A bent steel tube carries balls across the top of a ball screw nut. It lies in a shallow window and must not lift or rattle as the balls knock through it at about 1 m/s. Design the piece that holds it down.

- Tube: 4.5 mm outside, lying on the window's flat floor.
- Threads in the floor: two M2.5, diagonally opposite. Seen from above and measured from the tube's middle, one is 3.7 mm forward along the tube and 7.1 mm to the right, the other 3.7 mm back and 7.1 mm to the left.
- Window: 20.5 × 25 mm, the tube crossing it at 39° to the long side.
- Height: the window is 5 mm deep, and nothing may stand out of it.
- Greasy, humid surroundings; 20,000 a year.

With 0.5 mm left above the tube, only thin sheet will do: 0.4 mm stainless 304, which needs no coating. It is pierced and blanked in one die and formed over a mandrel.

The form is a saddle 9 mm long with a foot on each side. Each foot is skewed to reach its thread and ends in a 2.9 mm radius round a 2.9 mm hole.

Tube and window both vary a little, so a saddle of exact height could leave the tube loose. I make it 0.25 mm lower than the tube. The feet then start clear of the floor, and the screws pull them down until the strap is sprung tight. Pulled down, it stands 4.5 + 0.4 = 4.9 mm high, just inside the limit.

CAD program (CadQuery, mm):

```python
"""Tube clamp. A saddle over the tube, which lies along X on z = 0."""

import math
import cadquery as cq

CLEARANCE = {2.5: 2.9, 3: 3.4, 5: 5.5}  # ISO 273 medium
WINDOW_L = 25
TUBE_D = 4.5
CLAMP_T, CLAMP_L, CLAMP_BEND, CLAMP_EAR = 0.4, 9, 0.4, 2.9
CLAMP_NIP = 0.25  # the free saddle is this much lower than the tube
CLAMP_HOLE, CLAMP_THREAD = (3.7, -7.1), 2.5  # along and across the tube
SIDES = (1, -1)

CLAMP_FOOT = TUBE_D / 2 + CLAMP_T + CLAMP_BEND  # where the flat of each foot begins


def clamp_plan():
    """The clamp from above: a saddle with a skewed, round-ended foot on each side."""
    x, y = CLAMP_HOLE
    roots = [(-CLAMP_L / 2, -CLAMP_FOOT), (CLAMP_L / 2, -CLAMP_FOOT)]
    touch = []
    for p, s in zip(roots, SIDES):
        angle = math.atan2(p[1] - y, p[0] - x) + s * math.acos(CLAMP_EAR / math.dist(p, CLAMP_HOLE))
        touch.append((x + CLAMP_EAR * math.cos(angle), y + CLAMP_EAR * math.sin(angle)))
    plan = cq.Workplane("XY").moveTo(*roots[0])
    for s in SIDES:
        plan = (
            plan.lineTo(s * touch[0][0], s * touch[0][1])
            .threePointArc((s * x, s * (y - CLAMP_EAR)), (s * touch[1][0], s * touch[1][1]))
            .lineTo(s * roots[1][0], s * roots[1][1])
        )
        if s == SIDES[0]:
            plan = plan.lineTo(-roots[0][0], -roots[0][1])
    return plan.close()


r = TUBE_D / 2
outer, bend = r + CLAMP_T, CLAMP_BEND + CLAMP_T
section = (
    cq.Workplane("YZ")
    .moveTo(-WINDOW_L / 2, 0)
    .lineTo(-CLAMP_FOOT, 0)
    .tangentArcPoint((bend, bend))
    .lineTo(-r, r - CLAMP_NIP)
    .tangentArcPoint((2 * r, 0))
    .lineTo(r, bend)
    .tangentArcPoint((bend, -bend))
    .lineTo(WINDOW_L / 2, 0)
    .lineTo(WINDOW_L / 2, CLAMP_T)
    .lineTo(CLAMP_FOOT, CLAMP_T)
    .tangentArcPoint((-CLAMP_BEND, CLAMP_BEND))
    .lineTo(outer, r - CLAMP_NIP)
    .tangentArcPoint((-2 * outer, 0))
    .lineTo(-outer, CLAMP_T + CLAMP_BEND)
    .tangentArcPoint((-CLAMP_BEND, -CLAMP_BEND))
    .lineTo(-WINDOW_L / 2, CLAMP_T)
    .close()
)
holes = (
    cq.Workplane("XY")
    .pushPoints([(s * CLAMP_HOLE[0], s * CLAMP_HOLE[1]) for s in SIDES])
    .circle(CLEARANCE[CLAMP_THREAD] / 2)
    .extrude(2 * TUBE_D, both=True)
)
clamp = (
    section.extrude(CLAMP_L, both=True)
    .intersect(clamp_plan().extrude(2 * TUBE_D, both=True))
    .cut(holes)
)

result = clamp
```
